Please design the soft outer tip of a prosthetic finger, the part that touches what is picked up. It surrounds a cast aluminium core.

Datum: the middle joint's pivot, x to the tip, y to the back. The core is a fork 10 wide and 3.9 in radius round the pivot, then a blade 5 wide. The blade's centre line runs (7, −0.6), (22, −1.4), (35, −6.3), and its height falls from 5.4 to 4. Two pins, 2 mm in diameter and 10 long, cross the fork at (0, 0) and (3, −3.3); they go in from the side after this piece is on. A tongue and a link work in the fork's slot, 5.6 wide and open to the rear.

The pad takes 32 N at x = 33, pushing toward the back, and a hooked bag pulls 57 N along the finger. The next finger is 17.5 away; the tip may reach x = 50. Outdoors, −10 to 45 °C. 600 a year.

A separate cap could be pulled off by a bag handle, so the silicone is pressed straight onto the core and bonds over the whole blade. For that the core is degreased and coated with a primer for silicone first; on bare aluminium the rubber would peel. The core then serves as the mould's insert, and a slide keeps the fork's slot free.

The body is 11.8 mm across at most and ends about 42 mm from the pivot. It leans 18° toward the palm, following the blade, so that the pad faces the thumb. Under the blade there are about 2.5 mm of rubber where the 32 N lands: enough to wrap round an edge, while the metal close behind keeps the tip from folding. At the sides there are up to 3.4 mm.

The rear edge runs as a slanting hem just ahead of both pins. They can be fitted and driven out without cutting rubber, and the fork's cheeks stay bare where the finger bends.

The part in build123d (millimetres):

```python
"""Fingertip cover."""

import math
from bisect import bisect
from itertools import accumulate
from build123d import *

PLAY = 0.03  # running clearance on a diameter
HORN_R, HORN_ANGLE = 4.5, -48  # the coupling link's pin in the tip
PIN_D = 2
LINK_EYE = 2.1
TIP_W, TIP_GAP, TIP_R, TIP_MOUTH, TIP_SLANT = 10, 5.6, 3.9, 4.8, 20
TIP_ROWS = [(-4, -5.7, 5.7, -3, 7.6, 4), (5, -5.7, 5.7, -6.2, 5.2, 3.8), (13.5, -5.7, 5.7, -9, 2, 3.2), (22.5, -5.8, 5.8, -10.3, 0.3, 2.8), (31, -5.9, 5.9, -10.5, -0.3, 2.6), (41.5, -5.7, 5.7, -10.2, -0.4, 2.5)]
TIP_CURL, TIP_HEM = 18, [(-1, 9), (1.6, 0.5), (4.4, -2.4), (7, -9)]  # the rows lean toward the palm; the cover's edge clears both pins
TIP_SPINE, TIP_BLADE = [(7, -0.6), (22, -1.4), (35, -6.3)], (4.6, 5)  # the core inside the cover
PALMWARD = Plane(origin=(0, 0, 0), x_dir=(1, 0, 0), z_dir=(0, -1, 0))  # its x, y are X, Z of this piece


def section(x, y0, y1, z0, z1, n, mid, slope, side):
    """The outline across X at x: y0 to y1 wide at height mid, z0 to z1 high. n: 2 an ellipse, 3 full, 6 nearly square; (above, below) if they differ. Both halves lean in from mid by slope, the draft."""
    y, half, edges = (y0 + y1) / 2, (y1 - y0) / 2, []
    for high, power in zip((z1 - mid, z0 - mid), n if isinstance(n, tuple) else (n, n)):
        if abs(high) < 1e-6:
            edges.append(Edge.make_line((x, y1, mid), (x, y0, mid)))
            continue
        lean = min(slope * abs(high), 0.6 * half)
        turns = [k * math.pi / 400 for k in range(401)]
        rise = [abs(math.sin(t)) ** (2 / power) if 0 < k < 400 else 0 for k, t in enumerate(turns)]
        fine = [Vector(x, y + (half - lean * r) * math.copysign(abs(math.cos(t)) ** (2 / power), math.cos(t)), mid + high * r) for t, r in zip(turns, rise)]
        run = [0, *accumulate((b - a).length for a, b in zip(fine, fine[1:]))]
        spots = [(bisect(run, s := run[-1] * k / 12) - 1, s) for k in range(1, 12)]
        points = [fine[0], *(fine[i] + (fine[i + 1] - fine[i]) * ((s - run[i]) / (run[i + 1] - run[i])) for i, s in spots), fine[-1]]
        ways = [Vector(0, -lean, way * high).normalized() * (run[-1] / 12) for way in (1, -1)]
        edges.append(Edge.make_spline(points, ways, parameters=list(range(13)), scale=False))
    return Wire([edges[side < 0], Edge.make_line((x, y0, mid), (x, y1, mid))] if side else edges)


def rounded(s, depth, how):
    """Rows that close the end s over depth: a "dome", a barrel about "y" or "z" (which narrows at its tip, for draft), or "flat" with an edge of that radius."""
    x, y0, y1, z0, z1, n, mid = s
    y, out = (y0 + y1) / 2, []
    for f in (0.12, 0.2, 0.3, 0.4, 0.5, 0.6, 0.7, 0.8, 0.87, 0.93, 0.97, 0.99, 1):
        fy, fz = {"dome": (f, f), "y": (1, f), "z": (f, 1 - (1 - f) ** 4 * 1.3), "flat": (1, 1)}[how]
        edge = abs(depth) * (1 - f) * (how == "flat")
        out.append((x + depth * (1 - math.sqrt(1 - f * f)), y + (y0 - y) * fy + edge, y + (y1 - y) * fy - edge, mid + (z0 - mid) * fz + edge, mid + (z1 - mid) * fz - edge, n, mid))
    return out


def even(rows, least):
    """Rows at even steps, on curves that pass through the given ones and never overshoot them: a loft through uneven sections bulges."""
    flat = [(*r[:5], *(r[5] if isinstance(r[5], tuple) else (r[5], r[5])), r[6]) for r in rows]
    steps = [math.hypot(b[0] - a[0], max(abs(v - u) for u, v in zip(a[1:5], b[1:5]))) for a, b in zip(flat, flat[1:])]
    rates = [[(v - u) / h for u, v in zip(a, b)] for a, b, h in zip(flat, flat[1:], steps)]
    slopes = [rates[0], *([2 * p * q / (p + q) if p * q > 0 else 0 for p, q in zip(a, b)] for a, b in zip(rates, rates[1:])), rates[-1]]
    out, count = [], min(max(round(sum(steps) / 15), least), 40)
    for i in range(count):
        s, k = i * sum(steps) / (count - 1), 0
        while k < len(steps) - 1 and s > steps[k]:
            s, k = s - steps[k], k + 1
        t, h = s / steps[k], steps[k]
        r = [(1 + 2 * t) * (1 - t) ** 2 * a + t * (1 - t) ** 2 * h * p + t * t * (3 - 2 * t) * b + t * t * (t - 1) * h * q for a, b, p, q in zip(flat[k], flat[k + 1], slopes[k], slopes[k + 1])]
        out.append((*r[:5], (r[5], r[6]), r[7]))
    return out


def laid(rows, wall, start, end, past, rings=20):
    rows = [(*r[:5], r[5] if len(r) > 5 else 2.5, r[6] if len(r) > 6 else (r[3] + r[4]) / 2) for r in rows]
    if wall:
        slope = lambda k, i: (rows[min(k + 1, len(rows) - 1)][i] - rows[max(k - 1, 0)][i]) / (rows[min(k + 1, len(rows) - 1)][0] - rows[max(k - 1, 0)][0])
        rows = [(r[0], *(r[i] + wall * math.hypot(1, slope(k, i)) * (1 if i % 2 else -1) for i in range(1, 5)), *r[5:]) for k, r in enumerate(rows)]
    for way, how in ((1, start), (-1, end)):
        first, rest = (rows[0], rows[1:]) if way > 0 else (rows[-1], rows[-2::-1])
        first = (first[0] + way * (wall if how else -past * bool(wall)), *first[1:])
        rows = ((rounded(first, way * max(how[0] - wall, 1), how[1]) if how else [first]) + rest)[::way]
    return even(rows, rings)


def body(rows, wall=0.0, start=None, end=None, side=0, past=1.0, draft=1.5, at=Plane.XY, rings=20):
    """A smooth solid along X through rows (x, y0, y1, z0, z1, n, mid); n and mid may be left off; mid = z0 (a flat bottom) is for solid bodies with square or dome ends only.
    start, end: (depth, "dome", "y", "z" or "flat") closes that end inside the first or last x, round or with an edge radius, and the next row lies further in than depth; None cuts it square and leaves it open.
    With wall: the room inside, which runs past an open end. side: 1 or -1 gives only what lies above or below mid; a room then reaches 1 past it, so that a half shell is the one less the other. at: where X, Y and Z lie."""
    rows = [(*r[:6], r[6] - side * bool(wall)) for r in laid(rows, wall, start, end, past, rings)]
    near = [(rows[max(k - 1, 0)], rows[min(k + 1, len(rows) - 1)]) for k in range(len(rows))]
    steep = [min(math.hypot(1, max(abs(b[1] - a[1]), abs(b[2] - a[2])) / (b[0] - a[0])), 4) for a, b in near]
    return Solid.make_loft([at * section(*r, math.tan(math.radians(draft)) * s, side) for r, s in zip(rows, steep)])


def polar(r, degrees):
    return Vector(r * math.cos(math.radians(degrees)), r * math.sin(math.radians(degrees)))


def heading(v):
    return math.degrees(math.atan2(v.Y, v.X))


def rod(at, way, d, length, mode=Mode.ADD):
    add(Solid.make_cylinder(d / 2, length, Plane(origin=at, z_dir=way)), mode=mode)


def bore(at, way, d, depth):
    rod(at, way, d, depth, Mode.SUBTRACT)


def cross_hole(at, d):
    """A hole right through, along Z."""
    bore(Vector(at) - Vector(0, 0, 15), (0, 0, 1), d, 30)


def outline(points, radius=0.0, plane=Plane.XY):
    """A polygon, with rounded corners if a radius is given."""
    clockwise = sum((b[0] - a[0]) * (b[1] + a[1]) for a, b in zip(points, [*points[1:], points[0]])) > 0
    with BuildSketch(plane) as flat:
        Polygon(*(points[::-1] if clockwise else points), align=None)
        if radius:
            fillet(flat.vertices(), radius)
    return flat.sketch


def lever(a, radius_a, b, radius_b):
    """Two circles and their common tangents."""
    a, b = Vector(a), Vector(b)
    way, spread = heading(b - a), math.degrees(math.acos((radius_a - radius_b) / (b - a).length))
    with BuildSketch() as flat:
        with BuildLine():
            first = ThreePointArc(a + polar(radius_a, way + spread), a - polar(radius_a, way), a + polar(radius_a, way - spread))
            second = ThreePointArc(b + polar(radius_b, way - spread), b + polar(radius_b, way), b + polar(radius_b, way + spread))
            Line(first @ 1, second @ 0)
            Line(second @ 1, first @ 0)
        make_face()
    return flat.sketch


HORN = polar(HORN_R, HORN_ANGLE)


def tip_fork():
    """Room for the tongue and the coupling link, open toward the knuckle."""
    low, high = (polar(TIP_MOUTH, TIP_SLANT) + polar(side, 90 + TIP_SLANT) for side in (-12, 8))
    return extrude(outline([(-30, low.Y), (low.X, low.Y), (high.X, high.Y), (-30, high.Y)]), TIP_GAP / 2, both=True, mode=Mode.PRIVATE)


def make_fingertip_core(machined=True):
    high, wide = TIP_BLADE
    with BuildPart() as core:
        with BuildSketch():
            add(lever((0, 0), TIP_R, HORN, LINK_EYE))
            add(lever((0, 0), TIP_R, TIP_SPINE[0], 2.9))
            add(lever(HORN, LINK_EYE, TIP_SPINE[0], 2.9))
        extrude(amount=TIP_W / 2, both=True)
        with BuildSketch():
            add(lever(TIP_SPINE[0], high / 2 + 0.4, TIP_SPINE[1], high / 2))
            add(lever(TIP_SPINE[1], high / 2, TIP_SPINE[2], high / 2 - 0.3))
        extrude(amount=wide / 2, both=True)
        add(tip_fork(), mode=Mode.SUBTRACT)
        if machined:
            cross_hole((0, 0), PIN_D + PLAY)
            cross_hole(HORN, PIN_D + PLAY)
    return core.part


def tip_skin():
    with BuildPart(mode=Mode.PRIVATE) as skin:
        add(Rot(0, 0, -TIP_CURL) * body(TIP_ROWS, end=(5, "dome"), draft=0, at=PALMWARD))
        extrude(outline([(-10, 9), *TIP_HEM, (-10, -9)]), 10, both=True, mode=Mode.SUBTRACT)
        add(tip_fork(), mode=Mode.SUBTRACT)
    return skin.part


with BuildPart() as cover:
    add(tip_skin())
    add(make_fingertip_core(machined=False), mode=Mode.SUBTRACT)

result = cover.part
```
